- One sheet of the 52 mm long slotted core of a two-pole drill motor's rotor.
- Runs in a field that needs 35.1 ± 0.2 mm outside diameter and sends 0.77 mWb through the core, alternating at 367 Hz relative to the iron.
- Sits round a 12 mm shaft, with at least 1 mm of insulation moulded between. Up to 2.3 N m passes from core to insulation.
- Twelve slots at 30°. Each takes 80 wires of 0.355 mm, laid in from outside by a flyer, a 0.2 mm liner, and a 0.5 mm strip that closes it under the tooth tips.
- Sheets must hold together as a stack before moulding.
- 103 in each rotor, 10.3 million a year.

At 367 Hz eddy currents matter, so the sheet is coated electrical steel, M400-50A, 0.5 mm thick. A progressive die stamps and stacks it.

The teeth are parallel, 2.2 mm wide, so flux density stays even along them. Slots run from 11.6 to 16.4 mm radius, about 25 mm² for 7.9 mm² of copper. That leaves a yoke 4.4 mm deep: half the flux, 0.385 mWb, over 4.4 x 52 mm² is 1.7 T.

The mouth is 2.1 mm, wide enough for the flyer's wire and narrow enough to leave tips that hold the closing strip.

The 14.4 mm bore gives the insulation a 1.2 mm wall. Four notches of 1 mm diameter fill with it and carry the torque. They lie under teeth, where the iron is deepest.

Four pegs of 1.2 mm, half sheared to stand 0.25 mm proud, lock each sheet into the next. They sit at the feet of teeth, 10.5 mm from the axis.

The part in FreeCAD (millimetres):

```python
"""Lamination."""

from math import cos, radians, tan

import FreeCAD as App
import Part
from FreeCAD import Vector

SLOTS = 12
SHEET = 0.5
PITCH = 360 / SLOTS
CORE_D, MOUTH, SLOT_TOP = 35.1, 2.1, 16.4
TOOTH, SLOT_FLOOR, SLOT_R = 2.2, 11.6, 0.5
CORE_BORE, KEYS, KEY_D = 14.4, 4, 1  # notches under the teeth, which the shaft insulation fills
PEGS, PEG_R, PEG_D, PEG_H = 4, 10.5, 1.2, 0.25  # half-sheared pegs that lock the sheets together


def polar_array(shape, start, count):
    return [
        shape.rotated(Vector(0, 0, 0), Vector(0, 0, 1), start + i * 360 / count)
        for i in range(count)
    ]


def slot_half(x):
    """Half the width of a slot at x from the axis."""
    return x * tan(radians(PITCH / 2)) - (TOOTH / 2) / cos(radians(PITCH / 2))


def make_slot():
    side = [(x, slot_half(x)) for x in (SLOT_TOP, SLOT_FLOOR)]
    points = [Vector(x, y, 0) for x, y in [*side, *[(x, -y) for x, y in side[::-1]]]]
    profile = Part.Face(Part.makePolygon([*points, points[0]]))
    slot = profile.extrude(Vector(0, 0, SHEET))
    corners = [e for e in slot.Edges if e.BoundBox.ZLength > SHEET / 2]
    return slot.makeFillet(SLOT_R, corners)


def make_end_lamination():
    """The sheet that ends a stack: it is pierced where the others have pegs."""
    mouth = Part.makeBox(2 * MOUTH, MOUTH, SHEET, Vector(CORE_D / 2 - MOUTH, -MOUTH / 2, 0))
    key = Part.makeCylinder(KEY_D / 2, SHEET, Vector(CORE_BORE / 2, 0, 0))
    hole = Part.makeCylinder(PEG_D / 2, SHEET, Vector(PEG_R, 0, 0))
    # The strip comes with its C5 insulating coat on both faces
    sheet = Part.makeCylinder(CORE_D / 2, SHEET)
    sheet = sheet.cut(Part.makeCylinder(CORE_BORE / 2, SHEET))
    sheet = sheet.cut(polar_array(make_slot(), 0, SLOTS))
    sheet = sheet.cut(polar_array(mouth, 0, SLOTS))
    sheet = sheet.cut(polar_array(key, PITCH / 2, KEYS))
    sheet = sheet.cut(polar_array(hole, 180 / PEGS, PEGS))
    return sheet.removeSplitter()


sheet = make_end_lamination()
peg = Part.makeCylinder(PEG_D / 2, SHEET, Vector(PEG_R, 0, PEG_H))
pegs = polar_array(peg, 180 / PEGS, PEGS)
lamination = sheet.multiFuse(pegs).removeSplitter()

result = lamination
Part.show(result)
```
